Design the sleeve that slides on a pipette's shaft and passes the thumb's push, up to 45 N, 9.7 mm off axis, to a clip that strips the tip; users also turn it to unscrew the lower end. Heights count from the shaft's 11.6 mm downward shoulder, which stops its return: the shaft measures 8.6 mm at 0, 7 at -39.5, 5.64 at -61.5 and 5.54 at -66.5; the clip's 8.6 mm top rim lies at -62.5, round a 7 mm socket 4.1 deep with a 7.5 mm groove 2.9 down; a cap with 5 mm of M24 x 1 male thread under a 27.4 mm flange seats at +31, over a 17.2 mm spring. It must turn a 20 mm flange at +8 to +10, with eight notches 1.7 wide and 1.2 mm deep, throughout 13.5 mm of downward travel, and survive 121 °C steam; yearly need 10,000.

Push, turning and steam set this part. Medical polypropylene stands 121 °C, and injection moulding forms thread, ribs and bead in one piece.

The bore follows the shaft with 0.16 to 0.2 mm of clearance a side. The thinnest wall under the push is 0.8 mm, at -39.5 mm: 45 N / 20.6 mm² = 2.2 MPa, low for polypropylene. The off-axis push adds bending, to be tested.

A step 4 mm above the lower end bears on the clip's rim. The push bypasses the thin nose, whose 0.25 mm bead only holds the clip on.

Above the shoulder the sleeve opens into a bell, which houses the spring and gives the hand a grip flush with the cap. Eight ribs inside engage the notches. They end at +25.5 mm, 2 mm above the flange's top face at full travel, so the sleeve stays keyed.

The bore stays inside the thread's crests, so the ribbed core draws straight out.

The model, in build123d:

```python
"""Ejector sleeve. The constants' heights count from the end of the pipette's tip, 121.5 mm below the brief's shoulder; the model's z = 0 is the sleeve's lower end, 66.5 mm below that shoulder."""

import math
from build123d import *

CUT = Mode.SUBTRACT
CLIP_TOP = 59
CLIP_R = 4.3
SLEEVE_TOP = 152.5
SLEEVE_Z = 55
NOSE_BORE = 2.93
NOSE_R = 3.5
BEAD_Z = 56.1
BEAD = 0.25
CAP_THREAD = 24
CAP_THREAD_L = 5
SHOULDER_Z = 121.5
THREAD_PITCH = 1
KEY_RIBS = 8
KEY_RIB_TOP = SLEEVE_TOP - CAP_THREAD_L - 0.5


def pad(plane, width, height, depth, draft=0.0, corner=0.0):
    """A rectangular block that stands on a plane and widens away from it."""
    with BuildPart() as block:
        for rise in (0, depth):
            grow = abs(rise) * math.tan(math.radians(draft))
            with BuildSketch(plane.offset(rise)):
                RectangleRounded(width + 2 * grow, height + 2 * grow, corner + grow) if corner else Rectangle(width + 2 * grow, height + 2 * grow)
        loft(ruled=True)
    return block.part


def level(z, y=0, x=0):
    return Plane((x, y, z))


def turned(origin, points):
    """A round body from (radius, height) corners, whose height origin becomes z = 0; a third number rounds the corner."""
    with BuildPart() as body:
        with BuildSketch(Plane.XZ) as section:
            Polygon(*[(r, z - origin) for r, z, *_ in points], align=None)
            for r, z, radius in (p for p in points if len(p) == 3):
                fillet(section.vertices().sort_by_distance((r, z - origin))[0], radius)
        revolve(axis=Axis.Z)
    return body.part


r, crest = CAP_THREAD / 2, CAP_THREAD / 2 - 0.65 * THREAD_PITCH
nose = [(NOSE_R - 0.1, SLEEVE_Z), (NOSE_R + BEAD, BEAD_Z - 0.4), (NOSE_R + BEAD, BEAD_Z), (NOSE_R, BEAD_Z + BEAD), (NOSE_R + 0.03, CLIP_TOP)]
outside = [*nose, (CLIP_R, CLIP_TOP), (4.5, 82), (5.5, 119.3, 1.2), (11.1, 123.2, 9), (13.7, SLEEVE_TOP, 0.3)]
inside = [(NOSE_BORE, SLEEVE_Z), (3, CLIP_TOP + 1), (3.7, 82), (4.5, SHOULDER_Z), (6.2, SHOULDER_Z), (10, 124.1, 7), (crest, KEY_RIB_TOP), (r, KEY_RIB_TOP), (r, SLEEVE_TOP)]  # the bore stays inside the thread's crests
axis = [(0, SLEEVE_TOP), (0, SLEEVE_Z)]
with BuildPart() as hollow:
    add(turned(SLEEVE_Z, inside + axis))
    with PolarLocations(11.7, KEY_RIBS, 180 / KEY_RIBS):  # ribs that engage the flange's notches
        add(pad(level(KEY_RIB_TOP - SLEEVE_Z), 5, 1, SHOULDER_Z - 1 - KEY_RIB_TOP, 0.55), mode=CUT)
with BuildPart() as sleeve:
    add(turned(SLEEVE_Z, outside + axis))
    add(hollow.part, mode=CUT)

result = sleeve.part
```
